The battery plugs into a two-pole connector that is mounted on the flat end cap of a vacuum reservoir. Design the piece between connector and cap. The cap is 4 mm mild steel and must not be drilled, because it holds vacuum; the whole reservoir is galvanised after fabrication. The fixed half of the connector is 48 mm long, 36 mm wide and 16 mm thick. Measured from its wire end, on its centreline, it has two holes for M4 screws at 10 and 28 mm. The screws are 25 mm long. The plug is pushed in and pulled out by hand along the connector's length. A cover closes 50 mm from the cap, and fingers need at least 20 mm between connector and cover. Outdoor use, damp. One per lifter, 300 a year.

Since the cap cannot be drilled, the screws need their thread in something that stands on it. A plain block of S235, laser-cut from 10 mm plate, does this and can be welded to the cap before galvanising. Zinc would fill the M4 threads, so they are tapped right through before welding, stopped with masking paste for the bath and cleared afterwards with a bottoming tap, never with a drill: the cap lies right beneath.

The thickness follows from the screws. A 25 mm screw through the 16 mm connector leaves 9 mm of thread in the pad, and 1 mm is left before its tip would touch the cap. Pad and connector together stand 26 mm high, so 24 mm remains for fingers.

The pad is 40 x 20 mm with 4 mm corner radii. The connector overhangs it by 8 mm at each long side, which leaves room for the weld beneath. The two M4 holes are 18 mm apart and lie 11 mm from the ends.

CAD program (build123d, mm):

```python
"""Socket pad. Holds the battery's socket on the reservoir's cap, right behind the cover and clear for a hand."""

from build123d import *

CUT = Mode.SUBTRACT
PLUG_SCREWS = (10, 28)
PLUG_PAD = 10


def circles(d, *centres, mode=Mode.ADD):
    with Locations(*centres):
        Circle(d / 2, mode=mode)


def holes(d, *centres):
    circles(d, *centres, mode=CUT)


with BuildPart() as part:
    with BuildSketch():
        with Locations((sum(PLUG_SCREWS) / 2, 0)):
            RectangleRounded(40, 20, 4)
        holes(4, *[(x, 0) for x in PLUG_SCREWS])
    extrude(amount=PLUG_PAD)

result = part.part
```
